A robot's right shoulder needs the body-side half of its cover, 30 a year; measure from the point where the shoulder's lateral axis meets the arm's centre line. Inside lie a roll drive, 58 mm across and 42 mm long, centred fore and aft 22 mm up, and an 8 mm yoke against its rear face that reaches in to the body and stays still while the cover rolls out by 80°; the yoke's six M3 cap screws and two pins, on a 32 mm circle, must be reached from behind, and a 4.5 mm cable with its plug enters from the body near the axis. The yoke stands on a ring 100 mm across round the lateral axis, whose face lies 33 mm in and which the cover must clear as it rolls; below the shelf a second drive, 46 mm across, hangs on the arm's centre line from 35 to 85 mm down. The cover stands on a steel shelf 31 mm down, which has a 3.4 mm hole 13 mm in and 28 back, meets the outer half on the centre plane with 2.3 mm pilot holes at 34.5 back, 16 down and 32 forward, 55 down, and ends above an upper-arm cover that turns 85.5 mm down.

Most of this shape is openings for things that move or must be reached, in three directions. That suits sintered PA12 with 2 mm walls, painted; a mould with slides is out of the question at 30 a year.

The yoke stands still while the cover rolls round it, so the wall has a slot 9.4 mm wide, 0.7 mm clear on each face of the yoke, shaped to its sweep over the 80°. The roll drive sits in a bore of 58.8 mm.

The inner wall stands 32 mm in, 1 mm short of the ring. The top is rounded about the roll axis: its edge, 6 mm in and 32 mm above that axis, swings at √(6² + 32²) = 32.6 mm and passes the ring with 0.4 mm to spare. Sintering can use up 0.3 mm of that, so the first cover must be tried through the full 80°, and its top sanded if it rubs.

In the inner wall a 34 x 20 mm opening lets the cable move as the arm rolls. Holes of 6.4 mm at the back pass the 5.5 mm heads of the yoke's screws, so the arm can be mounted with its covers on.

A ledge rests on the steel shelf and takes a tapping screw from below. Two bosses with sunk heads pull the halves together. The lower edge ends 84.5 mm down, leaving 1 mm to the cover that turns below.

The model, in build123d:

```python
"""Shoulder inner right."""

import math
from bisect import bisect
from functools import cache
from itertools import accumulate
from typing import NamedTuple
from build123d import *

ROLL_RISE = 22  # roll axis above the pitch axis
TWIST_DROP = 85  # twist joint below the pitch axis
ARM_WALL = 2
SHOULDER_ROWS = [(-TWIST_DROP + 0.5, 29, -37, 37, 3), (-50, 31, -41, 41, 3.2), (0, 32, -44, 44, 3.6), (22, 32, -43, 43, 4), (38, 28, -41, 41, 4), (49, 18, -37, 37, 4), (54, 6, -30, 30, 4)]
BRACKET = 4
YOKE_T = 8
SHOULDER_TIES, SHOULDER_PEG = [(34.5, -16), (-32, -55)], (-13, 28)
ARM_PEG = -135
UP = (Align.CENTER, Align.CENTER, Align.MIN)
DOWN = (Align.CENTER, Align.CENTER, Align.MAX)
UPRIGHT = Plane((0, 0, 0), x_dir=(0, 0, 1), z_dir=(0, 1, 0))  # rows along z, from and to in y
PITCH = {2: 0.4, 3: 0.5, 4: 0.7, 5: 0.8, 6: 1, 8: 1.25, 10: 1.5}
CLEAR = {2: 2.4, 3: 3.4, 4: 4.5, 5: 5.5, 6: 6.6, 8: 9, 10: 11}
DOWEL_D = 3
PILOT = {2.2: 1.7, 2.9: 2.3, 4.2: 3.3}  # for tapping screws in nylon


class Holes(NamedTuple):
    """Holes into a face whose z points out of the piece. kind: plain, through, tapped, tapped through, reamed, dowel or dowel through. head: counterbore (d, depth); sink: countersink's diameter."""

    face: Plane
    points: list
    d: float
    depth: float
    kind: str = "through"
    head: tuple = None
    sink: float = 0

    def seats(self, lift=0):
        """Where a screw in each hole bears."""
        return [Location(self.face) * Pos(x, y, lift - (self.head[1] if self.head else 0)) for x, y in self.points]

    def threads(self):
        return [{"male": False, "d": self.d, "pitch": PITCH[self.d], "from": tuple(p.position), "to": tuple((p * Pos(0, 0, -self.depth)).position)} for p in self.seats()]


def drill(*sets):
    for h in sets:
        with Locations(*(Location(h.face) * Pos(x, y) for x, y in h.points)):
            Cylinder(h.d / 2, h.depth, align=DOWN, mode=Mode.SUBTRACT)
            if h.kind == "tapped":
                Cylinder((h.d - PITCH[h.d]) / 2, h.depth + 2 * PITCH[h.d], align=DOWN, mode=Mode.SUBTRACT)
            if h.kind == "dowel":
                Cylinder(h.d / 2 - 0.1, h.depth + 1, align=DOWN, mode=Mode.SUBTRACT)
            if h.head:
                Cylinder(h.head[0] / 2, h.head[1], align=DOWN, mode=Mode.SUBTRACT)
            if h.sink:
                Cone(0, h.sink / 2, h.sink / 2, align=DOWN, mode=Mode.SUBTRACT)


def top(z):
    return Plane.XY.offset(z)


def under(z):
    """A face that looks down; its y runs against the piece's."""
    return Plane((0, 0, z), x_dir=(1, 0, 0), z_dir=(0, 0, -1))


def front(y):
    """A face that looks toward -y, with the piece's x and z."""
    return Plane.XZ.offset(-y)


def back(y):
    """A face that looks toward +y; its x runs against the piece's."""
    return Plane((0, y, 0), x_dir=(-1, 0, 0), z_dir=(0, 1, 0))


def left(x):
    """A face that looks toward +x, with the piece's y and z."""
    return Plane.YZ.offset(x)


def right(x):
    """A face that looks toward -x; its x runs against the piece's y."""
    return Plane((x, 0, 0), x_dir=(0, -1, 0), z_dir=(-1, 0, 0))


def flipped(points, x=1, y=-1):
    return [(x * u, y * v) for u, v in points]


def moved(points, x, y):
    return [(u + x, v + y) for u, v in points]


def block(x0, x1, y0, y1, z0, z1, mode=Mode.ADD):
    with Locations(((x0 + x1) / 2, (y0 + y1) / 2, (z0 + z1) / 2)):
        return Box(abs(x1 - x0), abs(y1 - y0), abs(z1 - z0), mode=mode)


def posts(face, points, d, length, mode=Mode.ADD):
    """Round posts that stand on a face."""
    with Locations(*(Location(face) * Pos(x, y) for x, y in points)):
        Cylinder(d / 2, length, align=UP, mode=mode)


def outline_band(outline, width):
    """A narrow band just inside an outline."""
    with BuildSketch(mode=Mode.PRIVATE) as band:
        add(outline)
        add(inset(outline, width), mode=Mode.SUBTRACT)
    return band.sketch


def inset(outline, by):
    return Face(outline.faces()[0].outer_wire().offset_2d(-by))


def prism(face, outline, length):
    """A solid that stands on a face."""
    return Solid.extrude(face * outline.faces()[0], face.z_dir * length)


def sin(degrees):
    return math.sin(math.radians(degrees))


def cos(degrees):
    return math.cos(math.radians(degrees))


def circle_of(diameter, count, start=0):
    return [(diameter / 2 * cos(start + 360 * k / count), diameter / 2 * sin(start + 360 * k / count)) for k in range(count)]


def section(x, half, z0, z1, n):
    """A full ellipse across X: n = 2 is a true one, 6 is nearly square."""
    mid, edges = (z0 + z1) / 2, []
    for high in (z1 - mid, z0 - mid):
        turns = [k * math.pi / 400 for k in range(401)]
        fine = [Vector(x, half * math.copysign(abs(math.cos(t)) ** (2 / n), math.cos(t)), mid + high * (abs(math.sin(t)) ** (2 / n) if 0 < k < 400 else 0)) for k, t in enumerate(turns)]
        run = [0, *accumulate((b - a).length for a, b in zip(fine, fine[1:]))]
        spots = [(bisect(run, s := run[-1] * k / 12) - 1, s) for k in range(1, 12)]
        points = [fine[0], *(fine[i] + (fine[i + 1] - fine[i]) * ((s - run[i]) / (run[i + 1] - run[i])) for i, s in spots), fine[-1]]
        ways = [Vector(0, 0, way * high).normalized() * (run[-1] / 12) for way in (1, -1)]
        edges.append(Edge.make_spline(points, ways, parameters=list(range(13)), scale=False))
    return Wire(edges)


def even(rows, count=20):
    """Rows at even steps, on curves that pass through the given ones and never overshoot them."""
    steps = [math.hypot(b[0] - a[0], max(abs(v - u) for u, v in zip(a[1:4], b[1:4]))) for a, b in zip(rows, rows[1:])]
    rates = [[(v - u) / h for u, v in zip(a, b)] for a, b, h in zip(rows, rows[1:], steps)]
    slopes = [rates[0], *([2 * p * q / (p + q) if p * q > 0 else 0 for p, q in zip(a, b)] for a, b in zip(rates, rates[1:])), rates[-1]]
    out = []
    for i in range(count):
        s, k = i * sum(steps) / (count - 1), 0
        while k < len(steps) - 1 and s > steps[k]:
            s, k = s - steps[k], k + 1
        t, h = s / steps[k], steps[k]
        out.append([(1 + 2 * t) * (1 - t) ** 2 * a + t * (1 - t) ** 2 * h * p + t * t * (3 - 2 * t) * b + t * t * (t - 1) * h * q for a, b, p, q in zip(rows[k], rows[k + 1], slopes[k], slopes[k + 1])])
    return out


def body(rows, at, wall=0, open_ends=(False, False)):
    """A smooth solid through rows. With a wall: the room inside it, which runs 1 past an open end."""
    rows = even(rows)
    if wall:
        moved = []
        for k, row in enumerate(rows):
            a, b = rows[max(k - 1, 0)], rows[min(k + 1, len(rows) - 1)]
            slopes = [(b[i] - a[i]) / (b[0] - a[0]) * way for i, way in ((1, 1), (2, -1), (3, 1))]
            mean = (2 * slopes[0] + slopes[1] + slopes[2]) / 4
            along = wall * mean / math.hypot(1, mean)
            inward = [max(wall * math.hypot(1, s) - s * along, 0) for s in slopes]
            moved.append([row[0] + along, row[1] - inward[0], row[2] + inward[1], row[3] - inward[2], row[4]])
        for k, way, is_open in ((0, 1, open_ends[0]), (-1, -1, open_ends[1])):
            moved[k][0] = rows[k][0] + way * (-1 if is_open else wall)
        rows = moved
    return Solid.make_loft([at * section(*row) for row in rows])


def rounded_outline(points, radius):
    with BuildSketch(mode=Mode.PRIVATE) as outline:
        Polygon(*points, align=None)
        fillet(outline.vertices(), radius)
    return outline.sketch


class Actuator(NamedTuple):
    """A sealed joint drive. Its output face lies on z = 0 and its case below; two sockets look toward +y, or a lead leaves its rear face."""

    name: str
    d: float
    length: float
    flange: float
    bore: float
    out: tuple  # bolt circle, count, thread, first angle, first dowel's angle
    rear: tuple
    grams: tuple
    gland: tuple = None  # of a lead: diameter, length, from the axis

    def out_points(self):
        return circle_of(*self.out[:2], self.out[3])

    def rear_points(self):
        return circle_of(*self.rear[:2], self.rear[3])

    def dowel_points(self):
        return circle_of(self.out[0], 2, self.out[4])

    def dowel_holes(self, face, depth, kind="dowel through"):
        return Holes(face, self.dowel_points(), DOWEL_D, depth, kind)

    def out_holes(self):
        return Holes(top(0), self.out_points(), self.out[2], 2.2 * self.out[2], "plain")

    def rear_holes(self):
        return Holes(under(-self.length), self.rear_points(), self.rear[2], 2.5 * self.rear[2], "plain")


ARM_DRIVE = Actuator("flat strain wave joint actuator 58 x 42, size 14 high-torque, 100 to 1, 24 V 30 W, 14 N m, spring brake, two encoders, CAN driver", 58, 42, 44, 12, (32, 6, 3, 30, 0), (40, 6, 3, 30), (390, 70))
TWIST_DRIVE = Actuator("hollow servo actuator 46 x 50, 250 to 1, 24 V 30 W, 10 N m, absolute encoder, CAN driver", 46, 50, 36, 10, (26, 6, 3, 0, 90), (34, 4, 3, 45), (230, 40))
YOKE_Y = ARM_DRIVE.length / 2
SHELF_LOW = TWIST_DRIVE.length - TWIST_DROP


def tie_holes(ties):
    """Screws from the inner half into the outer one."""
    points = flipped(ties, -1, 1)
    return Holes(right(-40), points, 3.2, 40, head=(6.2, 36)), Holes(right(0), points, PILOT[2.9], 11, "plain")


def seam(face, outline, skin):
    """Cuts the line round a panel, 0.6 deep."""
    add(prism(face, outline_band(outline, 1), 60) - Pos(face.z_dir * -0.6) * skin, mode=Mode.SUBTRACT)


FRONT_PANEL = [(-19, -18), (-17, -148), (4, -148), (11, -110), (11, -18)]
OUTER_PANEL = [(-35, -72), (30, -76), (33, 10), (18, 38), (-20, 40), (-39, 10)]


@cache
def shoulder_cover():
    skin = body(SHOULDER_ROWS, UPRIGHT)
    with BuildPart(mode=Mode.PRIVATE) as cover:
        add(skin)
        add(body(SHOULDER_ROWS, UPRIGHT, ARM_WALL, (True, False)), mode=Mode.SUBTRACT)
        with BuildPart():
            posts(left(-40), SHOULDER_TIES, 8.6, 80)
            block(-40, SHOULDER_PEG[0] + 4.5, SHOULDER_PEG[1] - 4.5, 50, SHELF_LOW + BRACKET, SHELF_LOW + BRACKET + 9)
            add(body(SHOULDER_ROWS, UPRIGHT, ARM_WALL / 2, (True, False)), mode=Mode.INTERSECT)
        seam(front(-20), rounded_outline(FRONT_PANEL, 5), skin)
        seam(left(10), rounded_outline(OUTER_PANEL, 12), skin)
        posts(front(YOKE_Y), [(0, ROLL_RISE)], ARM_DRIVE.d + 0.8, 2 * YOKE_Y + 0.5, Mode.SUBTRACT)
        with BuildSketch(front(YOKE_Y + YOKE_T + 0.7)):  # the yoke's way as the arm rolls
            Polygon((0, ROLL_RISE), (-20, -16), (-45, -18), (-45, 70), (22, 70), (20, 35), align=None)
        extrude(amount=YOKE_T + 1.4, mode=Mode.SUBTRACT)
        with BuildSketch(left(-40)):  # the cable's way
            with Locations((0, -6)):
                SlotOverall(34, 20, rotation=90)
        extrude(amount=16, mode=Mode.SUBTRACT)
        drill(*tie_holes(SHOULDER_TIES), Holes(under(SHELF_LOW + BRACKET), flipped([SHOULDER_PEG]), PILOT[2.9], 8, "plain"), Holes(back(60), moved(ROLL_POINTS, 0, ROLL_RISE), 6.4, 30))
    return cover.part


ROLL_POINTS = [(y, x) for x, y in ARM_DRIVE.out_points() + ARM_DRIVE.dowel_points()]
ARM_PEG_HOLE = Holes(right(-40), [(0, ARM_PEG)], CLEAR[3], 40 + YOKE_Y, head=(6.2, 34 + YOKE_Y))


def half(whole, way, peg=False):
    """The outer (1) or inner (-1) half of a left cover."""
    with BuildPart(mode=Mode.PRIVATE) as part:
        add(whole)
        with BuildPart(mode=Mode.INTERSECT if way > 0 else Mode.SUBTRACT):
            block(0, 60, -80, 80, -300, 100)
            if peg:
                posts(left(-1), ARM_PEG_HOLE.points, 10, YOKE_Y + 2, Mode.SUBTRACT)
    return part.part


def make_shoulder_inner_left():
    return half(shoulder_cover(), -1)


piece = make_shoulder_inner_left()

with BuildPart(mode=Mode.PRIVATE) as part:
    add(piece.mirror(Plane.YZ))

result = part.part
```
